- Needed: 800 a year, as the outer half of a rotatable DN63 CF flange. It must turn to meet the neighbour's bolt holes, then clamp the joint.
- Flange sizes to ISO 3669: 114 mm diameter, 17.5 mm thick, eight 8.4 mm holes for M8 bolts on a 92.2 mm circle, recess 82.5 mm.
- Inside it sits an insert that carries the sealing edge: 82.4 mm diameter, with a flat back 11 mm behind the mating face.
- Behind the insert runs a 63.5 mm tube, welded to it after the ring has been slipped on.
- The ring pulls the insert forward by its back, with the force of all eight bolts.
- Tracer gas must be able to reach the gasket's rim with the joint bolted up.
- It is baked at 150 °C and lies outside the vacuum.

The ring has to pull on the insert yet turn around it, so it is a stepped ring: a counterbore 82.5 mm wide and 11 mm deep, then a 64 mm bore. The bore clears the tube by 0.25 mm a side. Between them stands a shoulder 6.5 mm thick, which bears on the insert's back over nearly 9 mm of width. Once the insert is welded on, the shoulder also keeps the ring from getting lost.

304L stays clean, bears the bake and expands like the insert. The ring is turned from bar and drilled.

Two leak-check grooves, 0.8 mm deep, run out across the face on one diameter. They lie midway between bolt holes, where no bolt blocks the gas. The outer edges have 0.3 mm chamfers, and a shallow groove runs round the rim.

The model, in OpenSCAD:

```openscad
// Bolt ring. The outer part of a rotatable CF63 flange, its face on z = 0.

$fn = 96;

eps = 0.1;

BREAK = 0.3;
CF_D = 114;
CF_T = 17.5;
CF_HOLES = 8;
CF_HOLE_D = 8.4;
CF_CIRCLE = 92.2;
RECESS_D = 82.5;
RIM_GROOVE_R = 0.5;
LEAK_R = 1.2;
LEAK_DEPTH = 0.8;
INSERT_T = 11;
RING_BORE = 64;

// Half section through (r, z), with the rim's edges broken and its groove cut.
module section() {
    difference() {
        polygon([
            [RECESS_D / 2, 0],
            [CF_D / 2 - BREAK, 0],
            [CF_D / 2, BREAK],
            [CF_D / 2, CF_T - BREAK],
            [CF_D / 2 - BREAK, CF_T],
            [RING_BORE / 2, CF_T],
            [RING_BORE / 2, INSERT_T],
            [RECESS_D / 2, INSERT_T]
        ]);
        translate([CF_D / 2, CF_T / 2])
            circle(r = RIM_GROOVE_R, $fn = 32);
    }
}

module ring() {
    difference() {
        rotate_extrude($fn = 192)
            section();

        // Bolt holes
        for (i = [0 : CF_HOLES - 1])
            rotate([0, 0, (i + 0.5) * 360 / CF_HOLES])
                translate([CF_CIRCLE / 2, 0, -eps])
                    cylinder(d = CF_HOLE_D, h = CF_T + 2 * eps);

        // Leak check grooves across the face
        translate([0, 0, LEAK_DEPTH - LEAK_R])
            rotate([90, 0, 0])
                cylinder(r = LEAK_R, h = 2 * CF_D, center = true);
    }
}

ring();
```
